- Carries a battery cart's main switchgear, within reach of a side door.
- Hangs below a main beam 100 mm wide, outside corner radius 16. Datum: the middle of the beam's underside; "out" is towards the door.
- Isolator: centre 135 out, 85 down; body 136 wide; two M4 screws, one above the other, 90 apart.
- Fuse: centre 145 in, 85 down; M4 screws 12 in and 26 below, and 12 out and 26 above.
- Busbar: centre 285 in, 233 down; 150 long; two M4, 136 apart, level.
- Battery plug: two M6, 45 in, 28.6 apart vertically about 220 down; body reaches 248 down.
- Load: a 200 N push by hand anywhere, square to the plate.
- One per cart, 100 a year.

All four units fix from one side, so one flat plate can hold them. It is laser-cut from 6 mm S235 and its top edge is welded under the beam.

The outline follows the units: 580 mm wide, which passes the isolator by 7 mm and the busbar by 10, and 260 mm deep, which leaves 12 mm below the plug. The corners are rounded to 10 mm.

Only the 68 mm of flat under the beam, between its rounded corners, surely holds it. A 200 N push at the lower edge gives 200 x 260 = 52 N m on 68 x 6²/6 = 408 mm³, or 127 MPa. At the far corner twisting adds about 90 MPa of shear. Together that is some 200 MPa, still below the yield of 235.

The thickness also serves the threads. Six M4 and two M6 holes are tapped straight into the plate, with at least one diameter of thread. No one then has to hold nuts behind it, under the cart.

The model, in CadQuery:

```python
"""Switch plate, drawn flat: the origin is the middle of the beam's underside, X points in, away from the door, and Y points up."""

import cadquery as cq

DECK_Z = 690
DECK_T = 10
UNDER = DECK_Z - DECK_T
MAIN, MAIN_Y = (100, 200, 8), 600
MAIN_Z = UNDER - MAIN[1]
CHARGE_HOLES = [(-14.3, 45), (14.3, 45)]  # SB175 pattern
SWITCH_SPAN = (-810, -230)
SWITCH_LOW = 220
SWITCH_T = 6
ISOLATOR_AT, FUSE_AT, MINUS_BAR_AT, SOCKET_AT = (-735, 395), (-455, 395), (-315, 247), (-600, 260)  # each unit's place across the cart from its middle, minus towards the door, and its height above the floor
ISOLATOR_HOLES, FUSE_HOLES, BAR_HOLES = [(0, -45), (0, 45)], [(-12, -26), (12, 26)], [(-68, 0), (68, 0)]


def about(u, v):
    """The plane for a flat piece that is sized in the cart's own figures and has its origin at (u, v)."""
    return cq.Workplane("XY", origin=(-u, -v, 0))


def holes(d, spots):
    return about(-MAIN_Y, MAIN_Z).pushPoints(spots).circle(d / 2).extrude(SWITCH_T)


plate = (
    about(-MAIN_Y, MAIN_Z)
    .moveTo(sum(SWITCH_SPAN) / 2, (SWITCH_LOW + MAIN_Z) / 2)
    .rect(SWITCH_SPAN[1] - SWITCH_SPAN[0], MAIN_Z - SWITCH_LOW)
    .extrude(SWITCH_T)
    .edges("|Z")
    .fillet(10)
)
for (y, z), spots in ((ISOLATOR_AT, ISOLATOR_HOLES), (FUSE_AT, FUSE_HOLES), (MINUS_BAR_AT, BAR_HOLES)):
    plate = plate.cut(holes(4, [(y - u, z + v) for u, v in spots]))
plate = plate.cut(holes(6, [(SOCKET_AT[0] + v, SOCKET_AT[1] + u) for u, v in CHARGE_HOLES]))

result = plate
```
